Design the cover that closes the oil room behind a robot's forearm roll joint. The housing's rear face is an octagon, 168 mm across flats, with a 136 mm bore on the roll axis and eight M5 threads on a 148 mm circle, the first at 22.5° (angles count from the horizontal). A 0.5 mm paper gasket lies on it. Through the middle runs a hollow steel sleeve with a 100 mm seal track, from 3 mm behind the housing's face to 14 mm inside. A 100 mm collar turns with it and stands out to the rear. The seal is 100 x 115 x 9. Roll is ±190° at up to 400°/s. The cover also holds a cable clip by one M5 screw, 63 mm from the axis at 45°, and that screw must not open a way for the oil. Yearly need: 3,000.

The seal has to run true to the sleeve, so the cover centres itself: a spigot of 135.86 mm enters the 136 mm bore, and the 115 mm seal seat is bored in the same piece. Everything is round, so it is turned from aluminium tube and drilled.

The flange is 160 mm across and 5 mm thick, inside the octagon. The 148 mm screw circle falls midway between spigot and rim, with 3.25 mm of metal on each side of the holes. A 3 mm lip behind the seal stops it. Its 104 mm bore passes the turning collar with 2 mm all round.

The spigot is 10.4 mm thick in the radius and reaches 14 mm from the rear face. The clip's thread is set into that ring, where a blind hole about 12.4 mm deep still ends in solid metal, so no oil comes out along the screw.

The part in build123d (millimetres):

```python
"""Rear cover of the roll joint, J4.

z = 0 is the cover's rear face, 5.5 mm behind the housing's, and z points into the housing; x is level and y up.
"""

import math
from typing import NamedTuple
from build123d import *

X, Y, Z = Vector(1, 0, 0), Vector(0, 1, 0), Vector(0, 0, 1)


class Bolts(NamedTuple):
    """A screwed joint. The points lie on the tapped face, and way leads from there to the heads."""

    points: list
    way: Vector
    size: int
    length: float
    grip: float
    sink: float = 0  # depth of the counterbore


class Seat(NamedTuple):
    """A stepped bore: (diameter, depth) from a face that looks along way."""

    at: tuple
    way: Vector
    steps: list
    fits: tuple = ()  # the deeper steps that take a bearing, seal or spigot: like the first, each has a lead-in


def facing(at, way, x=None):
    """The plane at a point that looks along way."""
    return Plane(Vector(at), x_dir=Vector(x) if x is not None else Y if abs(way.X) > 0.9 else X, z_dir=way)


def polar(radius, angle):
    return radius * math.cos(math.radians(angle)), radius * math.sin(math.radians(angle))


def circle_of(at, way, diameter, count, first=0.0, step=None):
    return [facing(at, way).from_local_coords(polar(diameter / 2, first + k * (step or 360 / count))) for k in range(count)]


ELBOW_OFFSET = 200
PITCH = {3: 0.5, 4: 0.7, 5: 0.8, 6: 1, 8: 1.25, 10: 1.5, 12: 1, 16: 2}  # ISO 261; M12 is a fine thread
CLEARANCE = {3: 3.4, 4: 4.5, 5: 5.5, 6: 6.6, 8: 9, 10: 11, 16: 18}  # ISO 273, medium; M16 has 0.5 more
COUNTERBORE = {3: 6.5, 4: 8, 5: 9.5, 6: 11, 8: 14.5, 10: 18}
LEAD_IN = 0.5
WIDE_SLIP = 0.14
BRACKET_SHEET = 3
NIP = 0.1  # a bearing stands so far out of its seat, so that its clamp bears on it
GASKET = 0.5
TURRET_CLIP_BOSS = Vector(-58, -96, 329)
ARM_CHANNEL_FLOOR = -146
BARREL_REAR = 88
J4_BEARING_X = 161
J4_SEAT = Seat((BARREL_REAR, 0, ELBOW_OFFSET), -X, [(136, J4_BEARING_X + NIP - BARREL_REAR), (115, J4_BEARING_X + 13 - BARREL_REAR), (107, 96)], fits=(1,))
J4_COVER_AT = facing((BARREL_REAR - GASKET - 5, 0, ELBOW_OFFSET), X)
J4_COVER = [(104, 0), (160, 0), (160, 5), (136 - WIDE_SLIP, 5), (136 - WIDE_SLIP, 14), (115, 14), (115, 3), (104, 3)]
J4_COVER_BOLTS = Bolts(circle_of(J4_SEAT.at, -X, 148, 8, 22.5), -X, 5, 14, 5 + GASKET)
PARTITION = (-28, -24)
GEAR_CASE_FOOT = PARTITION[0] - 1
CLIPS = {
    "base": ("base", 25, facing((59, -61, 90), -X, -Y)),
    "waist": ("turret", 25, facing((20.5, -14, 364), Y, -X)),
    "turret": ("turret", 30, facing(TURRET_CLIP_BOSS, Z, (*polar(1, 195), 0))),
    "arm foot": ("lower arm", 30, facing((-2, ARM_CHANNEL_FLOOR, 172), -Y, -X)),
    "arm head": ("lower arm", 30, facing((-2, ARM_CHANNEL_FLOOR, 500), -Y, -X)),
    "elbow": ("elbow", 30, Plane(Pos(148, -80, 94) * Rot(0, 0, 147) * Rot(-38, 0, 0))),
    "gear box": ("elbow", 16, facing((84, 70, 80), Y, -X)),
    "roll": ("elbow", 14, facing((J4_COVER_AT.origin.X, 44.5, ELBOW_OFFSET + 44.5), -X, Z)),
    "forearm": ("forearm", 14, facing((272, GEAR_CASE_FOOT, -42), -Y, Z)),
}
CLIP_BAND = 2
CLIP_BOLTS = {name: Bolts([at.origin], at.z_dir, 5, 10, CLIP_BAND) for name, (_, _, at) in CLIPS.items()}
CLIP_BOLTS["waist"] = Bolts([CLIPS["waist"][2].offset(-BRACKET_SHEET).origin], Y, 5, 12, BRACKET_SHEET + CLIP_BAND)  # another clip of the robot, not used here


def outline(corners):
    """The face inside corners, each rounded to its radius."""
    points, spans = [Vector(c[0], c[1]) for c in corners], []
    for k, (corner, p) in enumerate(zip(corners, points)):
        radius = corner[2] if len(corner) > 2 else 0
        back, on = (points[k - 1] - p).normalized(), (points[(k + 1) % len(points)] - p).normalized()
        half = math.acos(max(-1, back.dot(on))) / 2
        run = radius / math.tan(half)
        spans.append((p + back * run, p + (back + on).normalized() * (radius / math.sin(half) - radius), p + on * run) if radius else (p,))
    edges = []
    for span, following in zip(spans, spans[1:] + spans[:1]):
        if len(span) == 3:
            edges.append(Edge.make_three_point_arc(*span))
        if (following[0] - span[-1]).length > 1e-5:
            edges.append(Edge.make_line(span[-1], following[0]))
    return Face(Wire(edges))


def broken(profile, size=LEAD_IN):
    """A turned profile as (radius, z), with those square outer corners chamfered that aren't rounded."""
    points, result = [Vector(d / 2, z) for d, z, *_ in profile], []
    for k, p in enumerate(points):
        back, on = points[k - 1] - p, points[(k + 1) % len(points)] - p
        cut = min(size, back.length / 2.5, on.length / 2.5)
        if size and p.X and not any(profile[k][2:]) and on.normalized().cross(back.normalized()).Z > 0.95:
            result += [tuple(p + side.normalized() * cut)[:2] for side in (back, on)]
        else:
            result.append((p.X, p.Y, *profile[k][2:]))
    return result


def revolved(profile, plane=Plane.XY, edge=0):
    corners = broken(profile, edge) if edge else [(d / 2, *rest) for d, *rest in profile]
    return plane * Solid.revolve(Plane.XZ * outline(corners), 360, Axis.Z)


def turn(profile, plane=Plane.XY, edge=LEAD_IN, mode=Mode.ADD):
    add(revolved(profile, plane, edge), mode=mode)


def sink(points, way, profile):
    """Holes of one profile (diameter, height over the point)."""
    tool = revolved([(0, profile[0][1]), *[p for p in profile if p[0]], (0, profile[-1][1])])
    add([facing(p, way) * tool for p in points], mode=Mode.SUBTRACT)


def tap_depths(bolts):
    """Depth of the thread, and of the core hole under it."""
    thread = bolts.length - bolts.grip + 2.5 * PITCH[bolts.size]
    return thread, thread + 2 * PITCH[bolts.size]


def tap_drill(size):
    return round(size - PITCH[size] + 0.01, 1)


def tapped(*joints):
    for bolts in joints:
        (thread, deep), core = tap_depths(bolts), tap_drill(bolts.size)
        sink(bolts.points, bolts.way, [(bolts.size, 0), (bolts.size, -thread), (core, -thread), (core, -deep), (0, -deep - 0.18 * core)])


def drilled(*joints):
    """Clearance holes from the tapped face up to the heads, with their counterbores."""
    for bolts in joints:
        hole, top = CLEARANCE[bolts.size], bolts.grip
        sink(bolts.points, bolts.way, [(hole, 0), (hole, top)] + [(COUNTERBORE[bolts.size], z) for z in (top, top + bolts.sink) if bolts.sink])


def seen_from(plane, joint):
    """A screwed or pinned joint in the coordinates of a piece that stands on that plane."""
    joint = joint._replace(points=[plane.to_local_coords(p) for p in joint.points])
    return joint._replace(way=plane.to_local_coords(plane.origin + joint.way)) if isinstance(joint, Bolts) else joint


profile = J4_COVER
clear = [J4_COVER_BOLTS]
tap = [CLIP_BOLTS["roll"]]
at = J4_COVER_AT

with BuildPart() as piece:
    turn(profile)
    drilled(*[seen_from(at, bolts) for bolts in clear])
    tapped(*[seen_from(at, bolts) for bolts in tap])

result = piece.part
```
